Design the part that closes the side opening of a sealed circuit-breaker pole and carries its drive shaft. Its outer face is the datum.

The resin housing's seat lies 7 mm in, 107 mm square with 34 mm corners. It has four M8 threads on an 84 mm circle, at top, bottom and sides, round a 60 mm hole.

The shaft's sealing land is 23.8 mm across, from 1 to 19 mm in; two bought 23.5 × 3 mm rings stand round it. Two bearings, 47 mm outside, sit at 19 to 31 and 41 to 53 mm and must not shift. The crank's face is at 65.8 mm. Its 10 mm stop pin, on 27 mm radius, reaches out to 57.8 mm. The pin needs end stops at 165 and 75 degrees clockwise from the top, seen from outside.

A jam puts 5,800 N sideways on the shaft at 82 mm. Gas is at 2.8 bar, 13.2 in a fault. We make 3,000 poles yearly.

A square plate with a long hub holds seals, bearings and stops on one axis. Cut from a solid block, about four fifths would become chips, so it is gravity die cast in A356 and machined on every seat. The plate's edge keeps 3 degrees of draft.

The 59.8 mm hub reaches 63 mm in, 2.8 mm short of the crank. One 47 mm bore takes both bearings, between a shoulder at 19 mm and a circlip at 53 mm.

Two grooves in the 24 mm gland bore hold the shaft's rings. A third, 55 mm across its floor, holds a 3 mm ring that the housing squeezes by 17%.

An arc-shaped gap in the hub's end, 57 mm in, lets the stop pin swing 90 degrees and stops it at both ends.

In a jam the hub bends most at the bearing shoulder: 5,800 N × 63 mm = 366 N·m, or 28 MPa. Fault gas pushes with 1.32 × 2,827 mm² = 3.7 kN, under 1 kN a bolt.

The model, in CadQuery:

```python
"""Flange. +Z runs inward from the outer face, and +X points to the top."""

from math import cos, radians, sin
import cadquery as cq

FLANGE_PCD = 84
FLANGE_W, FLANGE_CORNER, FLANGE_T, FLANGE_CHAMFER, CAST_DRAFT = 106, 34, 7, 0.5, 3
HUB_D = 59.8
HUB_L = 63
HUB_SEAL_Z, HUB_GROOVE_W = 15, 4
GLAND_D = 24
RELIEF_D = 41
SHAFT_SEALS = (5.5, 12.5)
GLAND_GROOVE_D = 28.8
BEARING_OD = 47
BEARING_W = 12
BEARINGS = (19, 41)
HUB_CLIP_Z = BEARINGS[1] + BEARING_W
CLOSED, SWING = 15, 90  # degrees from dead centre, and on from there to open
STOP_R = 27
STOP_D = 10
STOP_FLOOR = 57
HUB_SEAL = (55, 3)
HUB_CLIP = (42, 49.5, 1.75)
CIRCLIP_PLAY = 0.1
M8_CLEAR = 9


def ring(bore, outside, height, z=0):
    return (
        cq.Workplane("XY", origin=(0, 0, z))
        .circle(outside / 2)
        .circle(bore / 2)
        .extrude(height)
    )


def polar(radius, angle):
    return radius * cos(radians(angle)), radius * sin(radians(angle))


plate_outline = cq.Sketch().rect(FLANGE_W, FLANGE_W).vertices().fillet(FLANGE_CORNER)

flange = (
    cq.Workplane("XY")
    .placeSketch(plate_outline)
    .extrude(FLANGE_T, taper=CAST_DRAFT)
    .faces("<Z")
    .edges()
    .chamfer(FLANGE_CHAMFER)
)
flange = flange.union(cq.Workplane("XY").circle(HUB_D / 2).extrude(HUB_L))
flange = flange.cut(
    ring(HUB_SEAL[0], HUB_D, HUB_GROOVE_W, HUB_SEAL_Z - HUB_GROOVE_W / 2)
)

flange = flange.copyWorkplane(cq.Workplane("XY", origin=(0, 0, HUB_L))).cboreHole(
    RELIEF_D, BEARING_OD, HUB_L - BEARINGS[0], HUB_L - BEARINGS[0] + 1
)
flange = flange.cut(
    cq.Workplane(
        obj=cq.Solid.makeCone(
            BEARING_OD / 2, BEARING_OD / 2 + 0.5, 1, pnt=cq.Vector(0, 0, HUB_L - 1)
        )
    )
)
flange = flange.copyWorkplane(
    cq.Workplane("XY", origin=(0, 0, BEARINGS[0] - 1))
).cskHole(GLAND_D, GLAND_D + 1.4, 40)

for z in SHAFT_SEALS:
    flange = flange.cut(
        ring(GLAND_D, GLAND_GROOVE_D, HUB_GROOVE_W, z - HUB_GROOVE_W / 2)
    )
flange = flange.cut(
    ring(BEARING_OD, HUB_CLIP[1], HUB_CLIP[2] + CIRCLIP_PLAY, HUB_CLIP_Z)
)

flange = (
    flange.copyWorkplane(cq.Workplane("XY", origin=(0, 0, FLANGE_T)))
    .polarArray(FLANGE_PCD / 2, 0, 360, 4)
    .hole(M8_CLEAR)
)

# the crank's stop pin swings in this gap
start, end = 180 - CLOSED, 180 - CLOSED - SWING
middle = (start + end) / 2
inner_r, outer_r = STOP_R - STOP_D / 2, STOP_R + STOP_D / 2
stop_gap = (
    cq.Workplane("XY", origin=(0, 0, STOP_FLOOR))
    .moveTo(*polar(outer_r, start))
    .threePointArc(polar(outer_r, middle), polar(outer_r, end))
    .tangentArcPoint(polar(inner_r, end), relative=False)
    .threePointArc(polar(inner_r, middle), polar(inner_r, start))
    .tangentArcPoint(polar(outer_r, start), relative=False)
    .close()
    .extrude(HUB_L)
)
flange = flange.cut(stop_gap)

result = flange
```
